Thin steel skirts close the sides and ends of a floor cart. Behind them we need uprights that join the frame's edge band to a light rail near the floor and give the skirts something to screw to.

Measured up from the rail's top, the band's lower edge is at 388 mm. The skirt's M6 screw comes at 357 mm, except at one place, where it comes at 317. The skirt lies flat against the upright's outer face, and nobody can hold a nut behind it. Allow for a person pushing with 300 N at half height. One pattern should serve every place: 13 a cart, 780 a year.

At 780 a year I want a single sawn length with no left or right. Flat bar 40 × 6 in S235, cut to 388, fits between rail and band and is welded at both ends.

Both screw heights are tapped M6 through every bar, on its centre line. The bar then suits either place, and the spare hole does no harm. The 6 mm thickness gives the screw a full diameter of thread, so no nut is needed. Tapping waits until the frame is welded.

With both ends held, a 300 N push at half height gives 300 × 388 / 8 = 14.6 N m, or 61 MPa.

The part in build123d (millimetres):

```python
"""Hanger."""

from build123d import *

HEIGHT = 710
MAT_T = 20
DECK_T = 12
DECK_Z = HEIGHT - MAT_T
FRAME_Z = DECK_Z - DECK_T
BAND_H = 190
SEAM_Z = FRAME_Z - BAND_H
SCREW_LOW = 80
SCREW_HIGH = 457
SCREW_DROPPED = 417
RAIL = 40
RAIL_T = 6
RAIL_Z = SCREW_LOW + RAIL / 2
X, Y, Z = Vector(1, 0, 0), Vector(0, 1, 0), Vector(0, 0, 1)


def rod(d, start, end, mode=Mode.ADD):
    """A cylinder along z."""
    with Locations((0, 0, (start + end) / 2)):
        Cylinder(d / 2, abs(end - start), mode=mode)


def bore(d, start, end):
    rod(d, start, end, Mode.SUBTRACT)


def block(width, length, start, end, mode=Mode.ADD):
    """A box about z."""
    with Locations((0, 0, (start + end) / 2)):
        Box(width, length, abs(end - start), mode=mode)


def at(origin, z=Z, x=None):
    """A place, with the way that a piece's z (and x) point there."""
    return Plane(origin, x_dir=x or (Y if abs(z.X) > 0.5 else X), z_dir=z).location


width = RAIL
t = RAIL_T
length = SEAM_Z - RAIL_Z
places = [SCREW_HIGH - RAIL_Z, SCREW_DROPPED - RAIL_Z]
d = 6

with BuildPart() as piece:
    block(width, t, 0, length)
    for z in places:
        with Locations(at((0, 0, z), Y)):
            bore(d, -t, t)

result = piece.part
```
